Two hinges carry a rover's mock solar panel, which stands upright and folds back to lie flat over the deck. This part is the hinge's moving half; four are made a year.

Positions are from the hinge axis, panel upright:
- The panel's front face lies 49 mm in front. Its bolt holes are 16.5 mm to each side, 32 and 54 mm up. The panel's lower edge is 12 mm up, and the face is free up to 65.5 mm.
- The fixed half fills one side of the hinge, from 0.5 to 7 mm off its middle, and ends 47 mm in front of the axis. A friction washer lies between the halves.
- An 8 mm pivot is on the axis, and a 6 mm locking pin 40 mm in front.
- The fixed half has a ledge 10 mm below the axis. It ends in a wall 10 mm in front of the axis, which reaches 16 mm down. The floor behind that wall is 18.5 mm down, and the leaf must swing clear of it.
- The leaf must stop on the ledge at 0° and on its wall at 90°.
- A 100 N push on the panel's top edge, 419 mm up, is shared by two hinges.

The panel's face is 49 mm from the axis, so the leaf needs a plate for the bolts and an arm back to the pivot. I mill both from one piece of 6061.

The plate is 50 mm wide and 4 mm thick, with four 4.5 mm holes. A rib 14 mm wide and 11 mm deep runs down its front and stiffens the neck below the panel.

The arm is a lug 6.5 mm thick and 20 mm deep, on the free side of the hinge. Its underside lies 10 mm below the axis, so it rests on the ledge when the panel is upright. It runs 15 mm past the axis as a heel. When the panel is flat, the heel points down and meets the ledge's wall. On the way its lower corner swings 18.0 mm from the axis (√(15² + 10²)) and clears the floor by 0.5 mm.

The 100 N push puts 50 N on each leaf, which bends the neck just above the arm at about 72 MPa (50 × 409 / 282). The locking pin's hole is 6.2 mm, for an easy pin; the pivot's is reamed to 8.

The part in build123d (millimetres):

```python
"""Hinge leaf."""

from collections import namedtuple
from build123d import *

Holes = namedtuple("Holes", "kind d depth spots along", defaults=[(0, 0, -1)])  # kind: drill, flat, sink, tap, ream, blind tap, blind ream
PITCH = {3: 0.5, 4: 0.7, 5: 0.8, 6: 1.0, 10: 1.0}  # M10 is fine
SINK = {3.2: 6.2, 4.5: 9.2}  # across the countersink of each clearance hole: for a 3 mm wood screw, and for ISO 10642 M4


def grid(xs, ys, *z):
    return [(x, y, *z) for x in xs for y in ys]


def both(*values):
    return [s * v for v in values for s in (-1, 1)]


def mirrored(corners):
    return corners + [(-x, *rest) for x, *rest in corners[::-1]]


panel_face = -49
leaf_w, leaf_from, leaf_to, leaf_t, rib_w, rib_t, lug_r, heel, lug_gap = 50, 21, 65, 4, 14, 11, 10, 15, 1
lug_t = (rib_w - lug_gap) / 2
shoulder_d = 8
lock_d = 6
lock_y = -40
leaf_screws = grid(both(16.5), (32, 54))


def lug_holes(x):
    return Holes("ream", shoulder_d, lug_t, [(x, 0, 0)], (1, 0, 0)), Holes("drill", lock_d + 0.2, lug_t, [(x, lock_y, 0)], (1, 0, 0))


leaf_holes = Holes("drill", 4.5, leaf_t, [(x, panel_face - leaf_t, z) for x, z in leaf_screws], (0, 1, 0)), *lug_holes(-rib_w / 2)


def outline(corners):
    """A polygon; a corner's third number is its radius."""
    with BuildSketch() as sketch:
        with BuildLine():
            Polyline(*[c[:2] for c in corners], close=True)
        make_face()
        for x, y, *radius in corners:
            if radius:
                fillet(sketch.vertices().sort_by_distance((x, y, 0))[0], radius[0])
    return sketch.sketch


def core_of(holes):
    """Diameter and full depth of the drill under a blind thread or a blind reamed hole."""
    if "tap" in holes.kind:
        return holes.d - PITCH[holes.d], holes.depth + 2 * PITCH[holes.d]
    return round(holes.d - 0.2, 1), holes.depth + 1


def drill(*tables):
    for holes in tables:
        r, wall = holes.d / 2, [(holes.d / 2, 0)]
        if holes.kind == "sink":
            wall = [(SINK[holes.d] / 2, 0), (r, r - SINK[holes.d] / 2)]
        wall.append((r, -holes.depth))
        if "blind" in holes.kind:
            d, depth = core_of(holes)
            wall += [(d / 2, -holes.depth), (d / 2, -depth), (0, -depth - 0.3 * d)]
        else:
            wall.append((0, -holes.depth))
        for spot in holes.spots:
            revolve(Plane(spot, z_dir=-Vector(holes.along)).location * (Plane.XZ * outline([(0, 0), *wall])), Axis(spot, holes.along), mode=Mode.SUBTRACT)


def leaf_outline():
    return outline(mirrored([(rib_w / 2, -lug_r), (rib_w / 2, leaf_from, 8.2), (leaf_w / 2, leaf_from, 3), (leaf_w / 2, leaf_to, 3)]))


with BuildPart() as leaf:
    extrude(Plane.XZ.offset(-panel_face) * leaf_outline(), leaf_t, dir=(0, -1, 0))
    with Locations((0, panel_face, -lug_r)):
        Box(rib_w, rib_t, leaf_to + lug_r, align=(Align.CENTER, Align.MAX, Align.MIN))
    with Locations((-rib_w / 2, panel_face, 0)):
        Box(lug_t, heel - panel_face, 2 * lug_r, align=(Align.MIN, Align.MIN, Align.CENTER))
    drill(*leaf_holes)

result = leaf.part
```
